- Upper anchor for the rubber band that helps a robot's knee carry its weight.
- It stands on the side of a servo, on one M2.5 thread in a 4 mm thick lug of glass-filled nylon. Datum: the lug's face.
- The band's middle runs 5.45 mm above that face. Slack, the band is 6 mm wide and 2.5 mm thick.
- Pull: 23 N at rest and about 30 N with the leg fully folded, sideways to the screw. The band swings round the peg as the leg moves.
- The band is hooked on and off by hand, and must not jump off when slack.
- Two a year, used indoors.

A sideways pull of 30 N at 5.45 mm tries to tip the peg with 0.16 N m. The screw holds it down. At 82 N of clamping the peg would already tip over the rim of its foot, 2 mm from the middle. Keeping the whole foot on the lug, a ring 4 mm across round the 2.7 mm bore, takes 164 N mm / 0.73 mm = 225 N. That also stops it from sliding, which at a friction of 0.15 takes 30 N / 0.15 = 200 N. Tightened to 0.15 N m, an M2.5 screw gives about 300 N, which the nylon thread bears. Nylon creeps, though, so the screw is tightened again after the first few runs.

The neck is 4.6 mm in diameter round a 2.7 mm bore, which leaves a wall under 1 mm. In 6061-T6 that bends at 164 N mm / 8.4 mm³ = 19 MPa and doesn't creep under the screw, as plastic would.

The neck is 10 mm long. A slack band centred at 5.45 mm covers 2.45 to 8.45 mm, so it rubs neither lug nor lip. The lip is 9.6 mm across and 1.5 mm thick. It stands 2.5 mm proud, as high as the slack band is thick. The foot and the lip's outer edge have 0.3 mm chamfers.

Round throughout, it is turned from bar.

The model, in build123d:

```python
"""Elastic peg."""

from build123d import *

clear = {2: 2.2, 2.5: 2.7, 3: 3.2, 4: 4.5, 5: 5.5}
lead_in = 0.3
peg_d, peg_length, peg_flange = 4.6, 10, (9.6, 1.5)           # the elastic's upper anchor
UP = (Align.CENTER, Align.CENTER, Align.MIN)

with BuildPart() as peg:
    Cylinder(peg_d / 2, peg_length, align=UP)
    with Locations((0, 0, peg_length)):
        Cylinder(peg_flange[0] / 2, peg_flange[1], align=UP)
    chamfer([peg.edges().filter_by(GeomType.CIRCLE).sort_by(Axis.Z)[k] for k in (0, -1)], lead_in)
    Hole(clear[2.5] / 2)

result = peg.part
```
